- Two jobs at the rear of a sliding handle: guide it on a tube, and keep the handle's magnets from moving out at that end.
- Tube: ground steel, 11.0 mm outside.
- Datum: rear end face of the handle's steel body, which has a 14 bore.
- Behind the datum: an aluminium ring with a 14.6 seat, 4.5 long, ending in a lip with an 11.6 bore. A pocket, 9.0 wide where it meets the seat, cuts through one side of the seat over its whole length; a radial M3 thread runs into the middle of the pocket, 3.0 from the ring's rear face.
- In front of it: six rows of magnets, ending 5.0 inside the body. Each is 5 wide and lies between 5.8 and 8.8 from the axis. They need about 0.3 of endways freedom and may push with 60 N in all.
- The part must stay in the ring when the ring is taken off.
- Dry, in air, baked at 200 °C.
- 300 a year.

One turned PEEK piece can do both jobs, because the magnets end close to the place where the bush sits. It runs dry and stands 200 °C.

The bush proper is 14.66 mm outside and 4.4 mm long. Pressed into the 14.6 mm seat, it stays with the ring until the first bake; from then on a screw keeps it there. The bore is made 11.16 mm and closes to about 11.1 mm in the seat, which leaves 0.1 mm of play on the tube.

A closed bush would fail after that bake. At 200 °C the PEEK would grow about 0.14 mm more across than its seat, and above about 143 °C it is soft enough to take a set. Cold again, a closed bush could be up to 0.14 mm loose in the ring, with a bore up to 0.05 mm smaller than the tube, so that the handle would bind. The bush therefore has a 1 mm slit along its whole length; the growth and the press together close that by about 0.6 mm. It can still take a set and be loose in the ring, but the tube then opens it with little force. The handle's play stays 0.1 mm: the 14.6 mm seat less the 11.0 mm tube and two walls of 1.75 mm. Opposite the slit is a blind hole 2.2 mm across and 1.2 mm deep, 2.0 mm from the rear end. The bush is pressed in with this hole under the ring's thread. An M3 x 6 set screw with a dog point, put through the ring's radial thread, stands in this hole and keeps the bush in the ring. The screw is backed off half a turn from the bottom and secured with a threadlocker rated for 200 °C.

From it a nose 13.9 mm across runs on into the body's 14 mm bore. It reaches 4.7 mm in and stops 0.3 mm behind the magnets. Its end overlaps their inner part by up to 1.15 mm. Over six magnets, less the slit, that is about 29 mm², so 60 N presses with about 2 MPa, a small part of what PEEK bears even at 200 °C.

Nose, outside and bore are cut in one chucking, so they share one axis. The hole is drilled and the slit sawn after that. A 0.3 mm chamfer leads the bush into the ring.

CAD program (build123d, mm):

```python
"""Ring bush.

Z = 0 is its rear end, at the ring's lip, and Z points forward: the body's rear end face is at Z = 4.5.
"""

from build123d import *

EDGE = 0.3
SLEEVE_L = 100
RING_T = 6
RING_RECESS = 0.5
RING_LIP = 1
RING_WEB = RING_T - RING_RECESS
BODY_L = SLEEVE_L - 2 * RING_WEB
BODY_BORE = 14
BUSH_D, BUSH_TIGHT, BUSH_BORE, BUSH_PLAY = 14.6, 0.06, 11.16, 0.1  # the bore closes to 11.1 in its seat
BUSH_L = RING_WEB - RING_LIP - BUSH_PLAY
RANKS = 7
MAGNET_L = 12
ROW_PLAY = 0.15
ROW_L = RANKS * MAGNET_L + ROW_PLAY
NOSE_L = BODY_L + BUSH_PLAY - ROW_L - ROW_PLAY
BUSH_SLIT = 1
DOG_HOLE, DOG_DEPTH, DOG_AT = 2.2, 1.2, 2  # for the dog point of the screw in the ring's thread
BASE = (Align.CENTER, Align.CENTER, Align.MIN)


def rims(part, d):
    """The circular edges of one diameter, from rear to front."""
    return part.edges().filter_by(GeomType.CIRCLE).filter_by(lambda e: abs(2 * e.radius - d) < 0.001).sort_by(Axis.Z)


with BuildPart() as bush:
    Cylinder((BUSH_D + BUSH_TIGHT) / 2, BUSH_L, align=BASE)
    chamfer(rims(bush, BUSH_D + BUSH_TIGHT)[0], EDGE)
    Cylinder((BODY_BORE - BUSH_PLAY) / 2, BUSH_L + NOSE_L, align=BASE)  # the nose backs the outer magnets
    Hole(BUSH_BORE / 2)
    with Locations((-BUSH_D / 2, 0, 0)):  # takes up growth at bakeout
        Box(BUSH_D, BUSH_SLIT, BUSH_L + NOSE_L, align=BASE, mode=Mode.SUBTRACT)
    with Locations(Plane.YZ * Pos(0, DOG_AT, (BUSH_D + BUSH_TIGHT) / 2)):  # half of this cylinder lies outside the bush
        Cylinder(DOG_HOLE / 2, 2 * DOG_DEPTH, mode=Mode.SUBTRACT)

result = bush.part
```
